Top platform of a robot's frame. It ties four posts together and steadies the floating outer shell. Datum: middle of the top face, y astern.

- Posts: M8 end screws at (±185, ±95).
- Shell: at each side two rubber mounts, 20 mm tall, at (±238, ±45), and the target of a bump switch at (±238, 0), all M6. The shell can push 320 N level at the mounts' tops, half on each side. Its lugs fill x beyond ±223 where y is beyond ±78, and move 8 mm any way.
- M4: (±55, 100); (±130, 20); (±130, −60); and at 212 mm radius, 6° astern, 19° and 44° ahead of each side.
- M3: (±80, −135); (±80, −55); (6, −111); (6, −79).
- 40 mm cable holes: (±128, 100).

Electronics weigh under 2 kg. We build 120 robots a year.

It is a flat sheet with many holes, so it is laser-cut from 3.04 mm aluminium 5052-H32 and bent twice. The front and rear edges fold down 34 mm over a length of 300 mm. They stiffen the sheet across the robot and keep its top clear.

The outline follows the shell's lugs. It is 430 mm wide, which leaves them their 8 mm at each side, and only two ears reach out to 500 mm for the mounts. The ears are 140 mm long, so they end 8 mm before the lugs too.

With 320 N on the shell, the two mounts on one ear take 160 N at 20 mm, or 3.2 N m. Across 140 × 3.04 mm that is 15 MPa, so the ears need no fold of their own. The outline's corners are rounded R6; those of the folds are square.

The model, in FreeCAD:

```python
"""Deck."""

import math
import FreeCAD as App
import Part
from FreeCAD import Vector

LENS_AIM = 19
FRAME_X, EARS = 215, (500, 140)  # half width of the deck, and the ears on which the shell's mounts stand
POSTS = (370, 190)
SHEET_T = 3.04
SHEET_R = 4
SHELF_LIP = 34
DECK_CORNERS, DECK_Y, DECK_LIP = [(FRAME_X, 140), (165, 165)], 175, 300
RAIL_X = 238
MOUNT_Y = 45
RISER = (128, 100)
WIDE_GROMMET = (40, 32, SHEET_T)
UNITS = {  # place, turn, screws
    "Network switch": ((0, 100), 0, (110, 0)),
    "Router": ((130, -20), 90, (80, 0)),
    "Amplifier": ((-130, -20), -90, (80, 0)),
}
BOARD_HOLES = (160, 80)
BOARD_Y = -95
BOARD_PROPS = [(6, -16), (6, 16)]  # two more posts, which bear the push of its middle plugs
LAMP_ARC = 212
LAMP_HOLES = (-25, 0, 25)


def both(points):
    """The points and their mirror images across x = 0."""
    return [(side * p[0], *p[1:]) for p in points for side in ((1, -1) if p[0] else (1,))]


def grid(along, across, at=(0, 0)):
    """The corners of a rectangle."""
    return [(at[0] + i * along / 2, at[1] + k * across / 2) for i in (-1, 1) for k in (-1, 1)]


def polar(radius, degrees):
    return (radius * math.cos(math.radians(degrees)), radius * math.sin(math.radians(degrees)))


def holes(sizes):
    """Cylinders for round holes through the sheet: a list of places for each diameter."""
    return [Part.makeCylinder(d / 2, SHEET_T + 2, Vector(x, y, -SHEET_T - 1)) for d, places in sizes for x, y in places]


MOUNTS, TARGETS = grid(2 * RAIL_X, 2 * MOUNT_Y), both([(RAIL_X, 0)])


def lip(edge, height, length, t, radius, start, level):
    """A flange bent from a sheet whose middle lies at this level: its outer face stands at edge, and the flat reaches start."""
    side = math.copysign(1, edge)
    outer, top = abs(edge), level + t / 2
    bend_y, bend_z = outer - t - radius, top - t - radius  # axis of the bend

    def point(y, z):
        return Vector(-length / 2, side * y, z)

    def bend(r):
        y, z = polar(r, 45)
        return Part.Arc(point(bend_y, bend_z + r), point(bend_y + y, bend_z + z), point(bend_y + r, bend_z)).toShape()

    section = Part.Wire([
        Part.makeLine(point(start, top), point(bend_y, top)),
        bend(radius + t),
        Part.makeLine(point(outer, bend_z), point(outer, height)),
        Part.makeLine(point(outer, height), point(outer - t, height)),
        Part.makeLine(point(outer - t, height), point(outer - t, bend_z)),
        bend(radius),
        Part.makeLine(point(bend_y, top - t), point(start, top - t)),
        Part.makeLine(point(start, top - t), point(start, top)),
    ])
    return Part.Face(section).extrude(Vector(length, 0, 0))


def unit_holes():
    """Where the units that stand on the deck are screwed down."""
    points = []
    for (px, py), turn, screws in UNITS.values():
        rotation = App.Rotation(Vector(0, 0, 1), turn)
        for x, y in sorted(set(grid(*screws))):
            p = Vector(px, py, 0) + rotation.multVec(Vector(x, y, 0))
            points.append((p.x, p.y))
    return points


LAMPS = [-LENS_AIM, 180 + LENS_AIM]
BOARD_POSTS = [(x, BOARD_Y + y) for x, y in grid(*BOARD_HOLES) + BOARD_PROPS]


def lamp_posts():
    return [polar(LAMP_ARC, turn + angle) for turn in LAMPS for angle in LAMP_HOLES]


half = [*[(x, -y) for x, y in DECK_CORNERS[::-1]], *DECK_CORNERS]
corners = [Vector(x, y, 0) for x, y in [*half, *[(-x, -y) for x, y in half]]]
deck = Part.Face(Part.makePolygon(corners + corners[:1])).extrude(Vector(0, 0, -SHEET_T))
ears = Part.makeBox(EARS[0], EARS[1], SHEET_T, Vector(-EARS[0] / 2, -EARS[1] / 2, -SHEET_T))
deck = deck.fuse(ears).removeSplitter()
deck = deck.makeFillet(6, [e for e in deck.Edges if e.BoundBox.ZLength > SHEET_T / 2])
deck = deck.cut(holes([(9, grid(*POSTS)), (6.6, [*MOUNTS, *TARGETS]), (WIDE_GROMMET[0], both([RISER])),
                       (4.5, unit_holes() + lamp_posts()), (3.4, BOARD_POSTS)]))
deck = deck.fuse([lip(side * DECK_Y, -SHELF_LIP, DECK_LIP, SHEET_T, SHEET_R, DECK_CORNERS[1][1] - 1, -SHEET_T / 2) for side in (1, -1)])

result = deck.removeSplitter()
Part.show(result)
```
